At each end of a table tennis net, a post stands on a flat steel arm. Heights are from the arm's top face.

The net's end sleeve hangs on an upright 8 mm rod, about 9 mm across with the fabric. The rod's axis is 8 mm inward of the post's outer face. A screw raises the rod by 6 mm and lowers it by 3 mm.

A plastic cap on the rod carries the net cord. Its flange has its underside at 135 mm in the middle setting. Below the flange, a T-shaped guide reaches 16 mm down. Its neck is 3.1 mm wide, and its 10 mm head must bear on the outside of the post. The cord pulls the cap inward with 45 N, at up to 148 mm.

The net must be able to leave the post on the inward side. 20,000 posts are needed a year.

The net has to come out toward the table, so the post is an open channel with its mouth facing inward. At 18 mm wide and 15 mm deep, in 1.5 mm sheet, it leaves 15 mm inside for the rod and its fabric.

The cord bends the foot with 45 N x 148 mm, about 6.7 N·m. That is about 42 MPa, so ordinary DC01 is enough.

The post is 132 mm high, and the cap's flange lands on it at the lowest setting. A slot in the back, open at the top, takes the guide's neck. It is 3.6 mm wide for 0.25 mm of play on each side, and 19 mm deep, so the 16 mm guide never reaches its rounded end. At the highest setting 7 mm of the guide is still engaged.

The slot is pierced flat, before the channel is folded in the same progressive die.

CAD program (FreeCAD, mm):

```python
"""Net post, lying on its back: x is the height above the arm's top face, z points inward to the table."""

import FreeCAD as App
import Part
from FreeCAD import Vector

THIN_T = 1.5
NET_POST_W = 18
NET_POST_D = 15
NET_POST = 132
POST_SLOT = 3.6
POST_SLOT_DEPTH = 19

X = Vector(1, 0, 0)
Y = Vector(0, 1, 0)


def edges_along(shape, axis, z):
    """Edges parallel to axis at height z."""
    return [
        e
        for e in shape.Edges
        if abs(e.tangentAt(e.FirstParameter).dot(axis)) > 0.999
        and abs(e.CenterOfMass.z - z) < 1e-5
    ]


# U bent from sheet, its back on z = 0
inside = Part.makeBox(
    NET_POST,
    NET_POST_W - 2 * THIN_T,
    NET_POST_D,
    Vector(0, -NET_POST_W / 2 + THIN_T, THIN_T),
)
inside = inside.makeFillet(THIN_T, edges_along(inside, X, THIN_T))

post = Part.makeBox(NET_POST, NET_POST_W, NET_POST_D, Vector(0, -NET_POST_W / 2, 0))
post = post.makeFillet(2 * THIN_T, edges_along(post, X, 0))
post = post.cut(inside)
post = post.makeFillet(1, edges_along(post, Y, NET_POST_D))

r = POST_SLOT / 2
slot_end = NET_POST - POST_SLOT_DEPTH
sides = Part.makePolygon([
    Vector(slot_end + r, r, 0),
    Vector(NET_POST, r, 0),
    Vector(NET_POST, -r, 0),
    Vector(slot_end + r, -r, 0),
])
end = Part.Arc(
    Vector(slot_end + r, -r, 0),
    Vector(slot_end, 0, 0),
    Vector(slot_end + r, r, 0),
).toShape()
slot = Part.Face(Part.Wire(sides.Edges + [end])).extrude(Vector(0, 0, THIN_T))

result = post.cut(slot)
Part.show(result)
```
